Sheared expanded steel mesh, 0.5 mm thick, covers the back of a fireplace screen's panels, and something has to hold its upright edges and cover their sharp cut strands. The opening is 762 mm high. Beside it stands a 16 mm wide steel stile, onto which the mesh laps 7.5 mm, measured from the opening's edge, as it does onto the rails above and below. Hinge barrels take up the outermost 4.4 mm of some stiles and need room for their welds. When the screen folds, two panels' backs come to lie 8.8 mm apart, each with its mesh and edging. A 50 N push from the front may pull on the mesh, which gets as hot as 150 °C. Six are needed per screen, 12,000 a year.

Cut strands are the hazard here, so the strip does more than press. It is rolled from 1 mm S235 coil, with an 8 mm flat that covers the 7.5 mm lap. Beyond that, a lip at 15 degrees rises 0.5 mm, the mesh's own thickness, closes over the strand ends and bears on the stile. The whole section is about 10 mm wide, which leaves the barrels and their welds free.

Ten 4 mm holes, 85 mm apart along the flat's middle, take plug welds that fuse strip, mesh and stile. Taut mesh pulls harder on its edge than it is pushed, but even ten times the push on one weld gives only 500 / 12.6 = 40 MPa.

The strip is 782 mm long, 10 mm past the opening at each end, so it also covers the mesh's corners. Its ends are cropped square. Mesh and strip stand 1.5 mm off the frame, so two folded panels use 3 of the 8.8 mm.

The model, in FreeCAD:

```python
"""Side strip, laid along x from its middle.

The flat's face lies on the mesh at z = 0, with the opening's edge at y = -4; the lip, at +y, rises to the stile's back at z = 0.5.
"""

import FreeCAD as App
import Part
from FreeCAD import Vector
from math import cos, radians, sin, tan

HEIGHT = 830
LEG = 36
TUBE = 16
MESH_T = 0.5
STRIP_W = 10  # from the edge of the opening, clear of the knuckles' welds
STRIP_T = 1
STRIP_FLAT = 8  # lies on the mesh; the rest is a lip that closes over the cut strands and bears on the tube
LIP_ANGLE = 15
LIP_R = 1
PLUG_D = 4  # holes in the strips, for plug welds through the mesh into the tube
PLUG_PITCH = 85  # the same in all strips
FRAME_H = HEIGHT - LEG
OPENING_H = FRAME_H - 2 * TUBE
SIDE_STRIP = OPENING_H + 2 * STRIP_W


def plug_holes(length):
    pitches = length // PLUG_PITCH
    return [Vector(PLUG_PITCH * (i - pitches / 2), 0, 0) for i in range(pitches + 1)]


length = SIDE_STRIP

edge = STRIP_FLAT / 2
angle = radians(LIP_ANGLE)
bend = edge - LIP_R * tan(angle / 2)  # where the flat ends and the bend starts
outer_r = LIP_R + STRIP_T
tip = edge + MESH_T / tan(angle)


def profile_point(y, z):
    return Vector(-length / 2, y, z)


def bend_point(r, a):
    return profile_point(bend + r * sin(a), LIP_R - r * cos(a))


face_edge = profile_point(-edge, 0)
face_tip = profile_point(tip, MESH_T)
back_tip = profile_point(tip + STRIP_T * sin(angle), MESH_T - STRIP_T * cos(angle))
back_edge = profile_point(-edge, -STRIP_T)

inner = [bend_point(LIP_R, a) for a in (0, angle / 2, angle)]
outer = [bend_point(outer_r, a) for a in (angle, angle / 2, 0)]

profile = Part.Wire([
    Part.LineSegment(face_edge, inner[0]).toShape(),
    Part.Arc(*inner).toShape(),
    Part.LineSegment(inner[2], face_tip).toShape(),
    Part.LineSegment(face_tip, back_tip).toShape(),
    Part.LineSegment(back_tip, outer[0]).toShape(),
    Part.Arc(*outer).toShape(),
    Part.LineSegment(outer[2], back_edge).toShape(),
    Part.LineSegment(back_edge, face_edge).toShape(),
])

retainer = Part.Face(profile).extrude(Vector(length, 0, 0))
retainer = retainer.cut([
    Part.makeCylinder(PLUG_D / 2, 3 * STRIP_T, p - Vector(0, 0, 2 * STRIP_T))
    for p in plug_holes(length)
])

result = retainer
Part.show(result)
```
